- Links a flat gate terminal to the contact ring that presses on a wafer, and closes the chamber of the spring above it.
- Datum: the terminal's underside. The terminal is 0.5 mm copper with a 62.4 mm bore; flexible spokes begin at 65.2 mm diameter and must stay free.
- Contact ring, below: 56 mm inside, 60 mm outside. Its length can be cut to suit this part.
- Mica washer, above: 62 mm outside. It passes through the terminal's bore and presses down with about 310 N.
- A plastic sleeve passes up the middle, 55.2 mm across and 0.7 mm larger when hot.
- Current: 1,000 A pulses of a few microseconds.
- The part is fitted after the spring, from below.
- 3,000 a year, in nitrogen.

The spring has to go in through the terminal's bore, so the bridge across that bore must be a separate piece, added afterwards.

It is a flat copper ring, 64.8 mm outside. That laps the terminal by 1.2 mm all round, enough for a laser weld spot at each spoke, and ends 0.2 mm short of the spokes so they can still flex. The 56 mm bore matches the contact ring, so the ring's full 2 mm width is covered, and it clears the hot sleeve at 55.9 mm.

At 0.5 mm it has the terminal's thickness, which suits the spot welds. It needs little stiffness, because the contact ring lies directly below the washer. It is laser cut from sheet and tumbled, so no burr holds the contact ring off its face.

CAD program (CadQuery, mm):

```python
"""Gate collar. Bridges from the gate terminal to the gate ring, and shuts the spring in.

z = 0 is the collar's underside; its top, at z = 0.5, lies against the datum, the terminal's underside.
"""

import cadquery as cq

STEM_D = 52
PLAY = 0.2  # on the diameter, between pieces that centre each other
SLEEVE_WALL, SLEEVE_SWELL = 1.5, 0.8  # hot PTFE grows by 0.7 across
COLLAR_D = 64.8
GATE_T = 0.5
STEM_HOLE_D = STEM_D + PLAY
SLEEVE_D = STEM_HOLE_D + 2 * SLEEVE_WALL
GATE_BORE = SLEEVE_D + SLEEVE_SWELL

result = (
    cq.Workplane("XY")
    .circle(COLLAR_D / 2)
    .circle(GATE_BORE / 2)
    .extrude(GATE_T)
)
```
